- Insulates a 10 kV terminal stem where it passes through the earthed end cover of a flameproof transformer.
- Datum: the cover's outer face. Its inner face is 39 inside.
- Steel collar, earthed: its flange reaches 12 outside, with a 62 bore. From the datum to 36 inside, its bore is 66. Four studs on a 123 circle reach 25 outside.
- Copper stem: 22 diameter. Cement fills the spaces at stem and collar.
- Bare metal at both ends keeps 120 of air to earth, and withstands a 60 kV impulse.
- Loads: 10 bar from inside, and 15.5 N m from the terminal nuts.
- The terminal stands 40 beyond the outer end, and an earthed lid lies 341 outside.
- Damp and some coal dust can settle on the surface.
- 600 a year, three in each transformer.

Length comes from the 120 mm of air. The body reaches 165 inside, which is 126 beyond the cover's inner face. It reaches 140 outside, where the way round the end to the nearest stud is about 145.

It is porcelain, turned as clay, glazed and fired: dust and damp don't char it, and the glaze wipes clean.

- Five sheds of 84 with grooves down to 46 lengthen the outer surface path from about 160 to 280 mm. The inner end has shallower grooves in its 58 body.
- A waist of 52 locks the body in the collar's cement. 10 bar on 58 is 2.6 kN, which puts 5 MPa on the waist's shoulder. Two flats, 46 apart, take the torque.
- At the flats 10 mm of wall remain round the 26 bore: at 60 kV that is 6 kV/mm on average, and about 8 kV/mm at the bore, where the field is strongest: 60 / (13 × ln(23/13)).
- A slot 10 deep in each end keys the stem's cement.
- The cement is at least 2 mm thick, which takes up the scatter of fired sizes.

CAD program (FreeCAD, mm):

```python
"""HV porcelain."""

import FreeCAD as App
import Part
from FreeCAD import Vector

COVER_T = 36
COLLAR_T = 12
CEMENT_KEY_W = 8
HV_WAIST_D, HV_WAIST_FLATS, HV_WAIST_Z, HV_WAIST_L = 52, 46, -12, 18
HV_SLOT_L, HV_SLOT_DEPTH = 36, 10
HV_OUT, HV_IN, HV_CORE_D, HV_BORE = 140, 165, 58, 26
HV_SHED_D, HV_SHED_PITCH, HV_SHED_EDGE, HV_CORE_EDGE = 84, 28, 5, 2
HV_NECK_N, HV_NECK_D, HV_NECK_W, HV_NECK_FILLET = 4, 46, 16, 4


def row(count, pitch):
    return [(k - (count - 1) / 2) * pitch for k in range(count)]


def rounded_face(corners):
    """Face with square corners, each given as (point, radius)."""
    bends = []
    for k, (p, r) in enumerate(corners):
        before = corners[k - 1][0]
        after = corners[(k + 1) % len(corners)][0]
        start = p + (before - p).normalize() * r
        end = p + (after - p).normalize() * r
        bends.append((p, r, start, end))
    edges = []
    for k, (p, r, start, end) in enumerate(bends):
        last = bends[k - 1][3]
        # Neighbouring arcs may meet with no straight between them
        if last.distanceToPoint(start) > 1e-6:
            edges.append(Part.LineSegment(last, start).toShape())
        if r > 0:
            centre = start + end - p
            middle = centre + (p - centre).normalize() * r
            edges.append(Part.Arc(start, middle, end).toShape())
    return Part.Face(Part.Wire(edges))


def necks(middle, radius, edge):
    corners = []
    for z in row(HV_NECK_N, HV_SHED_PITCH):
        low = middle + z - HV_NECK_W / 2
        high = middle + z + HV_NECK_W / 2
        corners += [
            (Vector(radius, 0, low), edge),
            (Vector(HV_NECK_D / 2, 0, low), HV_NECK_FILLET),
            (Vector(HV_NECK_D / 2, 0, high), HV_NECK_FILLET),
            (Vector(radius, 0, high), edge),
        ]
    return corners


# A waist with two flats locks it in the collar's cement, and a slot in each end locks the stem's cement
bore = HV_BORE / 2
core = HV_CORE_D / 2
shed = HV_SHED_D / 2
waist = HV_WAIST_D / 2
waist_top = HV_WAIST_Z + HV_WAIST_L

section = [(Vector(bore, 0, -HV_IN), 0), (Vector(core, 0, -HV_IN), HV_CORE_EDGE)]
section += necks(-(HV_IN + COVER_T) / 2, core, HV_CORE_EDGE)
section += [
    (Vector(core, 0, HV_WAIST_Z), 0),
    (Vector(waist, 0, HV_WAIST_Z), HV_CORE_EDGE),
    (Vector(waist, 0, waist_top), HV_CORE_EDGE),
    (Vector(core, 0, waist_top), 0),
    (Vector(core, 0, COLLAR_T), 0),
    (Vector(shed, 0, COLLAR_T), HV_SHED_EDGE),
]
section += necks((HV_OUT + COLLAR_T) / 2, shed, HV_SHED_EDGE)
section += [(Vector(shed, 0, HV_OUT), HV_SHED_EDGE), (Vector(bore, 0, HV_OUT), 0)]
part = rounded_face(section).revolve(Vector(0, 0, 0), Vector(0, 0, 1), 360)

cuts = []
low = HV_WAIST_Z + HV_CORE_EDGE / 2
high = waist_top - HV_CORE_EDGE / 2
for side in (-1, 1):
    flat = side * HV_WAIST_FLATS / 2
    outside = side * (HV_WAIST_FLATS / 2 + HV_CORE_D)
    profile = rounded_face([
        (Vector(-HV_CORE_D, flat, low), HV_CORE_EDGE),
        (Vector(-HV_CORE_D, outside, low), 0),
        (Vector(-HV_CORE_D, outside, high), 0),
        (Vector(-HV_CORE_D, flat, high), HV_CORE_EDGE),
    ])
    cuts.append(profile.extrude(Vector(2 * HV_CORE_D, 0, 0)))
for z in (-HV_IN, HV_OUT):
    cuts.append(Part.makeBox(CEMENT_KEY_W, HV_SLOT_L, 2 * HV_SLOT_DEPTH,
                             Vector(-CEMENT_KEY_W / 2, -HV_SLOT_L / 2, z - HV_SLOT_DEPTH)))
for tool in cuts:
    part = part.cut(tool)

result = part
Part.show(result)
```
